Two small motors drive the rear wheels of a toy car through spur gears. They lie in the lower half of a case; this part closes it from above and carries the receiver board. 200,000 a year.

Datum: floor under the rear axle; x left, y rear, z up (mm).
- The case parts at z 16, the level of all shafts: axles at y 0, gear pins (2 mm) at y 13.5, motors at y 27.
- Gears: 22.6 across the tips on axle and pin, between x 24.8 and 31.3 on each side.
- Motors: 20 across, 15 over their flats, which lie level; front faces at x ±27.4. Their plugged leads rise near x 0, at y 19.6 and 34.4.
- Journals: each axle runs on 3.6 at its inner end, x 22.2 to 24.8, and on 2 in the case's outer wall. The motors' bosses are 6 across in front and 10 behind.
- Screws of 2.2 into the chassis at (±19.4, -6) and (0, 41.2).
- Board: 62 x 22, centred on (0, 27.5), underside at z 31, holes at (±27.3, 35). Plugs are pushed down along its front edge.
- Greased gears, dry rooms.

One moulding can hold down both drives and carry the board. ABS suits it, injection moulded in a plain two-plate tool, because everything draws along z.

The roof is 1.5 mm thick. Over the motors its inside lies at z 23.6, only 0.1 mm above their flats, so they can't lift or turn. Over each pair of gears it rises to a hump with its inside at z 27.9, 0.6 mm clear of the teeth. The hump's outside at 29.4 still passes under the board. Walls and front cradles reach down to z 16 with half-round seats for pins, axles and the motors' front bosses, and so complete the seats in the lower case. The cradle over the rear bosses is only 8.4 mm wide, so it ends at z 18.8 and holds them down with a shorter arc.

Two posts take the board's screws. Four thin props stand under its front part, so that it doesn't bend when plugs are pushed in. The outer two stand at x ±20.5, which leaves 1 mm of steel between their roots and the humps' sides. At x ±21.4 only 0.16 mm would be left, and steel so thin would break in the tool. Two openings of 6.4 x 4 mm let each motor's plug through. Three flat ears take the cover's own screws.

CAD program (CadQuery, mm):

```python
"""Gear cover. Shuts both wheel drives, and carries the receiver board."""

import math
import cadquery as cq

WALL = 1.5
DRAFT = 1.0
RIB_DRAFT = 0.6
SIDES = (1, -1)  # the car's left, its right
BOSS = 4.4
PILOT = 1.7
CLEAR = 2.5
PILOT_DEPTH = 6.0
PIN = 2.0
PIN_RUN = 2.2
TYRE_D = 32.0
AXLE_Z = TYRE_D / 2
AXLE_STUB = 3.6
MODULE = 0.5
PINION_TEETH = 10
WHEEL_TEETH = 44
CENTRES = MODULE * (PINION_TEETH + WHEEL_TEETH) / 2
DRIVE_MOTOR_X = 27.4
DRIVE_PIN_X = 23.4
MOTOR_FLATS = 15.0
MOTOR_LONG = 25.0
MOTOR_NOSE = 6.0
MOTOR_TAIL = 10.0
MOTOR_TAGS = (7.4, 2.6)
MOTOR_ROOF = AXLE_Z + MOTOR_FLATS / 2 + 0.1
CASE_LEG = [(22.2, -13.4), (34.4, -13.4), (34.4, 30), (22.2, 30)]
CASE_BODY = [(-30.3, 16.8), (30.3, 16.8), (30.3, 38.7), (-30.3, 38.7)]
CASE_BULGE = [(33.6, 17.5), (35.2, 21.5), (35.2, 32.5), (25.4, 36.1)]  # the half at positive x
ROOM_BULGE = [(29.5, 18), (33.7, 23), (33.7, 31.3), (23.5, 34.7)]
COVER_SCREWS = [(19.4, -6.0), (0.0, 41.2)]
BOARD_AT = (0.0, 27.5, 31.0)
BOARD_HOLES = [(-27.3, 7.5), (27.3, 7.5)]
BOARD_PROPS = [(-8.8, 18.5), (14.8, 18.5), (-20.5, 22.5), (20.5, 22.5)]  # under the front edge, where the plugs are pushed in; the outer two leave 1 mm of tool steel beside the humps

axle, gear, motor = (k * CENTRES for k in range(3))  # the shafts' places along y
top = AXLE_Z + 11.9


def whole(half):
    """A symmetric outline from its half at positive x."""
    return half + [(-x, y) for x, y in reversed(half)]


def paired(body):
    """A body with its mirror image on the other side."""
    return body.union(body.mirror("YZ"))


def block(x0, x1, y0, y1, z0, z1, draft=0):
    """A block from z0 up to z1; with draft it narrows on the way."""
    return (
        cq.Workplane("XY", origin=((x0 + x1) / 2, (y0 + y1) / 2, z0))
        .rect(x1 - x0, y1 - y0)
        .extrude(z1 - z0, taper=draft)
    )


def bulge(half, height):
    return (
        cq.Workplane("XY", origin=(0, 0, AXLE_Z))
        .polyline(whole(half))
        .close()
        .extrude(height, taper=RIB_DRAFT)
    )


def rounded(corners, which, r, height):
    """A drafted prism with the chosen corners of its outline rounded."""
    outline = cq.Sketch().polygon(corners + corners[:1]).vertices(which).fillet(r)
    return cq.Workplane("XY", origin=(0, 0, AXLE_Z)).placeSketch(outline).extrude(height, taper=RIB_DRAFT)


def rod(y, d, x0, x1):
    """A round along a shaft."""
    return cq.Workplane("YZ", origin=(x0, y, AXLE_Z)).circle(d / 2).extrude(x1 - x0)


def hump(grow):
    return (
        block(20, 36, -12 - grow, 25.6 + grow, AXLE_Z, top + grow)
        .edges("|X and >Z")
        .fillet(10 + grow)
    )


def housing(grow):
    return block(22.4, 40, -20, 40, AXLE_Z, 32, DRAFT).intersect(hump(grow))


def cradle(x0, x1, y0, y1, root):
    """A rib that widens from the shafts' level up to its root."""
    grow = (root - AXLE_Z) * math.tan(math.radians(RIB_DRAFT))
    return (
        cq.Workplane("XY", origin=((x0 + x1) / 2, (y0 + y1) / 2, root))
        .workplane(invert=True)
        .rect(x1 - x0 + 2 * grow, y1 - y0 + 2 * grow)
        .extrude(root - AXLE_Z, taper=RIB_DRAFT)
    )


def studs(places, d, draft):
    """Rounds of diameter d at the board, which widen down into the roof."""
    root = MOTOR_ROOF + 1
    long = BOARD_AT[2] - root
    return (
        cq.Workplane("XY", origin=(0, 0, root))
        .pushPoints(places)
        .circle(d / 2 + long * math.tan(math.radians(draft)))
        .extrude(long, taper=draft)
    )


posts = [(BOARD_AT[0] + x, BOARD_AT[1] + y) for x, y in BOARD_HOLES]
(x, y), (_, rear) = COVER_SCREWS

# Humps over the wheels and a roof over the motors, within the case's outline
case_height = top + 2 - AXLE_Z
case = (
    rounded(CASE_BODY, ">Y", 1, case_height)
    .union(paired(rounded(CASE_LEG, ">X and <Y", 1, case_height)))
    .union(bulge(CASE_BULGE, case_height))
)
part = (
    paired(housing(WALL))
    .union(block(-40, 40, 16, 40, AXLE_Z, MOTOR_ROOF + WALL))
    .intersect(case)
)

# Room for the motors and the gears
room = block(-28.6, 28.6, 16, 37.3, AXLE_Z, MOTOR_ROOF, RIB_DRAFT).union(
    bulge(ROOM_BULGE, MOTOR_ROOF - AXLE_Z)
)
gear_room = block(24.5, 31.6, -12, 27, AXLE_Z, 30, RIB_DRAFT).intersect(hump(0))
part = part.cut(room).cut(paired(gear_room))

# The motors' cradles
tail = DRIVE_MOTOR_X - MOTOR_LONG - 0.15
within = housing(0.7).union(block(-40, 40, 16, 40, AXLE_Z, MOTOR_ROOF + 0.5))
nose_cradle = cradle(DRIVE_MOTOR_X + 0.15, DRIVE_MOTOR_X + 1.4, 17.2, 37.8, top + 1).intersect(within)
tail_cradle = cradle(-tail + 0.2, tail - 0.2, motor - 4.2, motor + 4.2, top + 1).intersect(within)
part = part.union(paired(nose_cradle)).union(tail_cradle)

# The seats of motors, pins and axles
for seat in (
    rod(axle, PIN_RUN - 0.05, 30, 35),
    rod(axle, AXLE_STUB + 0.2, 21, 26),
    rod(gear, PIN + 0.05, DRIVE_PIN_X - 0.1, DRIVE_PIN_X + 10.1),
    rod(motor, 2.8, 32, 37),
    rod(motor, MOTOR_NOSE + 0.1, 26, 29.1),
):
    part = part.cut(seat).cut(seat.mirror("YZ"))
part = part.cut(rod(motor, MOTOR_TAIL + 0.1, -3, 3))

# The board's screw bosses and props
part = part.union(studs(posts, BOSS, RIB_DRAFT)).union(studs(BOARD_PROPS, 1.8, DRAFT))

# Screw tabs
side_tab = (
    block(x - 2.8, 23, y - 2.8, y + 2.8, AXLE_Z, AXLE_Z + WALL)
    .edges("|Z and <X")
    .fillet(2.7)
)
rear_tab = (
    block(-2.8, 2.8, 38, rear + 2.6, AXLE_Z, AXLE_Z + WALL)
    .edges("|Z and >Y")
    .fillet(2.7)
)
part = part.union(paired(side_tab)).union(rear_tab)

# Screw holes
clearance = (
    cq.Workplane("XY", origin=(0, 0, 10))
    .pushPoints([(x, y), (-x, y), (0, rear)])
    .circle(CLEAR / 2)
    .extrude(10)
)
pilots = (
    cq.Workplane("XY", origin=(0, 0, BOARD_AT[2] - PILOT_DEPTH))
    .pushPoints(posts)
    .circle(PILOT / 2)
    .extrude(PILOT_DEPTH)
)
part = part.cut(clearance).cut(pilots)

# each motor's plug comes up through one
for s in SIDES:
    tag_y = motor + s * MOTOR_TAGS[0]
    part = part.cut(block(-3.2, 3.2, tag_y - 2, tag_y + 2, 22, 27).edges("|Z").fillet(0.5))

result = part
```
